Inside a hollow robot wrist, tubes pass the tool's turning round two bends. Each bend has a pair of identical gears at 1:1, so four gears go into a wrist and 1,200 are needed a year.

Sizes are from the point where the two axes cross. Seen from there, the gears of a pair lie 110 degrees apart.

- Tube: 45.97 mm outside from 24.2 to 35.7 mm, then a 50 mm shoulder. It has two opposite 3 mm cross holes at 32 mm.
- A 0.3 mm shim and a bearing follow at 35.7 mm.
- A fixed hose liner stands in the middle, 43.2 mm across up to 18 mm, then 42. A lip seal, 42 × 46 × 3 mm, runs on it between 21 and 24 mm, and turns with the gear.
- Room: a 67 mm bore.
- Peak torque 45 N m, in grease.

The 67 mm bore limits the outside and the liner the inside. 21 straight teeth of module 3 give a pitch circle of 63 mm; the gear is 64.5 across, and its teeth end inward at 49. Equal gears 110 degrees apart have pitch cones of 55.

Torque passes through two cross pins in a 56 mm hub. At the peak each carries 45 N m / 46 mm = 978 N, or 138 MPa in shear on 3 mm. The pin holes are reamed, so both pins bear. A key would need a deeper wall than the tube has.

The 46 mm bore takes both the tube and the seal, which rests on a thin rib with a 43 mm hole. The hub ends at 35.7 mm, on the tube's shoulder, where the shim sets the mesh.

42CrMo4 bar is turned and the teeth are milled, then hardened and smoothed in the barrel. The bore is ground last.

CAD program (FreeCAD, mm):

```python
"""Small bevel gear."""

import FreeCAD as App
import Part
from FreeCAD import Vector
import math

EDGE = 0.5  # lead-in chamfer
BEND = 70
LINER_BORE = 43
LINER_RIB = (19.5, 21)
FLANGE_LAND = 56
BEVEL_MODULE, BEVEL_CONE, BEVEL_BACKLASH = 3, 90 - BEND / 2, 0.06  # stub teeth
SHIM = 0.3  # one at each side of a tube's bearings, picked at a dry build to set its bevel gears' mesh
SMALL_BEVEL = dict(teeth=21, od=64.5, toe=49, bore=46)
BEVEL_SEAT = 36
BEVEL_PIN = 32


def polar(r, angle):
    return r * math.cos(math.radians(angle)), r * math.sin(math.radians(angle))


def half_section(*points, edge=EDGE):
    """The section of a turned piece through (diameter, z), with its square outside corners broken."""
    flat = [Vector(d / 2, 0, z) for d, z in points]
    if sum(a.cross(b).y for a, b in zip(flat, flat[1:] + flat[:1])) > 0:
        flat.reverse()
    outline = []
    for before, corner, after in zip(flat[-1:] + flat, flat, flat[1:] + flat[:1]):
        come, go = corner - before, after - corner
        along, away = come * (1 / come.Length), go * (1 / go.Length)
        square = corner.x > 0 and along.cross(away).y < -0.99 and min(come.Length, go.Length) > 2.2 * edge > 0
        outline += [corner - along * edge, corner + away * edge] if square else [corner]
    return Part.Face(Part.makePolygon(outline + outline[:1]))


def half_tooth(r, teeth, module, backlash):
    """Half the angle, in degrees, of a 20 degree involute tooth at radius r."""
    pressure = math.radians(20)
    roll = math.acos(min(1, module * teeth / 2 * math.cos(pressure) / r))
    return math.degrees((math.pi / 2 - backlash / module) / teeth + math.tan(pressure) - pressure - math.tan(roll) + roll)


def bevel_flank(teeth):
    """Root, pitch and tip points of one flank of the gap on +x, on the back cone; the apex is the origin."""
    cos, sin = polar(1, BEVEL_CONE)
    r = BEVEL_MODULE * teeth / 2
    back, virtual, points = r / cos, teeth / cos, []
    for s in (back - BEVEL_MODULE, back, back + 1.2 * BEVEL_MODULE):
        u, v = polar(s, 180 / virtual - half_tooth(s, virtual, BEVEL_MODULE, BEVEL_BACKLASH))
        points.append(Vector(r + (u - back) * cos, v, r * cos / sin - (u - back) * sin))
    return points


def face_cone(gear):
    """The two ends of a bevel gear's face cone, as (diameter, z)."""
    reach = BEVEL_MODULE * gear["teeth"] / 2 / math.sin(math.radians(BEVEL_CONE))
    slope = math.tan(math.radians(BEVEL_CONE) + math.atan(0.75 * BEVEL_MODULE / reach))
    return [(d, d / 2 / slope) for d in (gear["toe"], gear["od"])]


def bevel_teeth(blank, gear):
    """Cuts straight bevel teeth, one of them on +x."""
    left = bevel_flank(gear["teeth"])
    right = [Vector(p.x, -p.y, p.z) for p in left]
    ends = []
    for f in ((gear["toe"] / 2 - 1) / left[2].x, (gear["od"] / 2 + 1) / left[0].x):
        a, b = [p * f for p in left], [p * f for p in right]
        ends.append(Part.Wire([
            Part.Arc(a[0], a[1], a[2]).toShape(),
            Part.LineSegment(a[2], b[2]).toShape(),
            Part.Arc(b[2], b[1], b[0]).toShape(),
            Part.LineSegment(b[0], a[0]).toShape(),
        ]))
    gap = Part.makeLoft(ends, True, True)
    pitch = 360 / gear["teeth"]
    return blank.cut([gap.rotated(Vector(0, 0, 0), Vector(0, 0, 1), (i + 0.5) * pitch) for i in range(gear["teeth"])])


def across(d, z):
    """A 3 mm drill right through a diameter, for cross pins."""
    return Part.makeCylinder(3 / 2, d + 2, Vector(0, -d / 2 - 1, z), Vector(0, 1, 0))


BEVEL_BACK = BEVEL_SEAT - SHIM

od, toe, bore, (front, back) = SMALL_BEVEL["od"], SMALL_BEVEL["toe"], SMALL_BEVEL["bore"], LINER_RIB
section = half_section(*face_cone(SMALL_BEVEL), (od, 28.5), (FLANGE_LAND, 28.5), (FLANGE_LAND, BEVEL_BACK), (bore, BEVEL_BACK),
                       (bore, back), (LINER_BORE, back), (LINER_BORE, front), (toe, front))
gear = section.revolve(Vector(0, 0, 0), Vector(0, 0, 1), 360)
gear = bevel_teeth(gear, SMALL_BEVEL)
gear = gear.cut(across(FLANGE_LAND, BEVEL_PIN))

result = gear
Part.show(result)
```
